- Rear cover of a rotary encoder: keeps dust out and anchors the cable. 50,000 a year.
- Datum: the flange it seats on, z rearward, mm.
- Body: flange 40 across; spigot 36.3 across, 8.5 high; three radial M2 countersunk screws at z 3, 120° apart, one in line with the cable.
- Inside: board 35 across, with parts up to z 23.8.
- Cable: 5 across, leaving radially at z 29 through a rubber bush that needs a 6.6 hole.
- Cable saddle: centred 12 from the encoder's axis, feet at z 29.3, two 2.2 × 6.5 tapping screws 14 apart across the cable. It presses the jacket rearward; the cover must back it up.
- A 30 N pull on the cable ends here.
- Limits: 45 across, z 43 at the rear. 0 to 60 °C.

This volume suits a moulding, and a moulding can carry the cable's support in one piece with the cover. ABS, with a 1.7 mm wall and 0.5° of draft, ends at z = 37.

Over the spigot there is 0.15 mm of clearance a side at the rim and 0.08 mm at the top, so the case centres itself and the long overlap slows dust.

Two ribs, 1 mm thick at their tips and 2.8 mm apart between centres, stand on the end wall between two 4.6 mm bosses. Their round notches sink 0.4 mm into the jacket, to hold it against pull and twist. Ribs, bosses and 1.8 mm screw holes all point along the draw; only the cable hole needs a side pin.

The three screw holes are drilled afterwards. Their 4.4 mm countersinks leave 0.6 mm of wall under the heads, so these screws get only a light torque.

The part in CadQuery (millimetres):

```python
"""Case. The cable hole looks along x. z = 0 lies 2 mm in front of the flange face that the case seats on, so its rim is at z = 2."""

from math import cos, radians, sin, tan
import cadquery as cq

FLANGE_D, FLANGE_T, LENGTH = 40, 2, 39
WALL, DRAFT, CORNER = 1.7, 0.5, 1.6  # the case
CABLE_Z = 31
CABLE_D = 5
CASE_SCREW_Z = 5
CASE_SINK = 4.4
CASE_HOLE = 2.2
BUSH_HOLE = 6.6
ANCHOR_R = 12
ANCHOR_SPAN = 14
ANCHOR_BITE = 0.4
ANCHOR_T = 1
ANCHOR_W = 5.5
ANCHOR_FLANK = 1
ANCHOR_BEND = 60
CRADLE_BOSS, CRADLE_HOLE, CRADLE_DEPTH, CRADLE_RIB, CRADLE_PITCH = 4.6, 1.8, 6.3, 1, 2.8
ANCHOR_RISE = 3 * ANCHOR_T * (1 - cos(radians(ANCHOR_BEND))) + ANCHOR_FLANK * sin(radians(ANCHOR_BEND))
ANCHOR_Z = CABLE_Z - CABLE_D / 2 + ANCHOR_BITE + ANCHOR_RISE


def case_r(z):
    return FLANGE_D / 2 - (z - FLANGE_T) * tan(radians(DRAFT))


def case_form(wall=0, corner=CORNER):
    top = LENGTH - wall
    return (
        cq.Workplane("XZ")
        .polyline([(0, FLANGE_T), (case_r(FLANGE_T) - wall, FLANGE_T), (case_r(top) - wall, top), (0, top)])
        .close()
        .revolve(360, (0, 0, 0), (0, 1, 0))
        .edges(">Z")
        .fillet(corner)
    )


def case_room():
    """The room in the case. On its end wall stands the cable's cradle: two notched ribs between two screw bosses."""
    form, height = case_form(WALL, CORNER / 2), LENGTH - WALL - ANCHOR_Z
    lean = height * tan(radians(DRAFT))
    screws = [(0, -ANCHOR_SPAN / 2), (0, ANCHOR_SPAN / 2)]

    rib = (
        cq.Workplane("XZ")
        .polyline([
            (-CRADLE_RIB / 2, 0),
            (CRADLE_RIB / 2, 0),
            (CRADLE_RIB / 2 + lean, height),
            (-CRADLE_RIB / 2 - lean, height),
        ])
        .close()
        .extrude(ANCHOR_SPAN / 2, both=True)
    )
    notch = (
        cq.Workplane("YZ", origin=(0, 0, CABLE_Z - ANCHOR_BITE - ANCHOR_Z))
        .circle(CABLE_D / 2)
        .extrude(ANCHOR_W / 2, both=True)
    )
    boss = cq.Solid.makeCone(CRADLE_BOSS / 2, CRADLE_BOSS / 2 + lean, height)
    bosses = cq.Workplane("XY").pushPoints(screws).eachpoint(lambda loc: boss.moved(loc), True)
    cradle = (
        rib.translate((-CRADLE_PITCH / 2, 0, 0))
        .union(rib.translate((CRADLE_PITCH / 2, 0, 0)))
        .cut(notch)
        .union(bosses)
    )

    hole = cq.Solid.makeCone(CRADLE_HOLE / 2, CRADLE_HOLE / 2 - lean, CRADLE_DEPTH)
    holes = cq.Workplane("XY").pushPoints(screws).eachpoint(lambda loc: hole.moved(loc), True)

    place = (ANCHOR_R, 0, ANCHOR_Z)
    room = form.cut(cradle.translate(place)).union(holes.translate(place))
    cradle_foot = cq.selectors.BoxSelector(
        (ANCHOR_R - CRADLE_BOSS, -ANCHOR_SPAN, LENGTH - WALL - 0.01),
        (ANCHOR_R + CRADLE_BOSS, ANCHOR_SPAN, LENGTH - WALL + 0.01),
    )
    return room.edges(cradle_foot).fillet(WALL / 4)


outside, room = case_form(), case_room()
bush_hole = (
    cq.Workplane("YZ", origin=(case_r(CABLE_Z), 0, CABLE_Z))
    .circle(BUSH_HOLE / 2)
    .extrude(3, both=True)
)
screw_hole = (
    cq.Workplane("XY", origin=(case_r(CASE_SCREW_Z), 0, CASE_SCREW_Z))
    .polyline([
        (-3, 0),
        (-3, CASE_HOLE / 2),
        ((CASE_HOLE - CASE_SINK) / 2, CASE_HOLE / 2),
        (0, CASE_SINK / 2),
        (3, CASE_SINK / 2),
        (3, 0),
    ])
    .close()
    .revolve(360, (0, 0, 0), (1, 0, 0))
)

case = outside.cut(room).cut(bush_hole)
for angle in (0, 120, 240):
    case = case.cut(screw_hole.rotate((0, 0, 0), (0, 0, 1), angle))

result = case
```
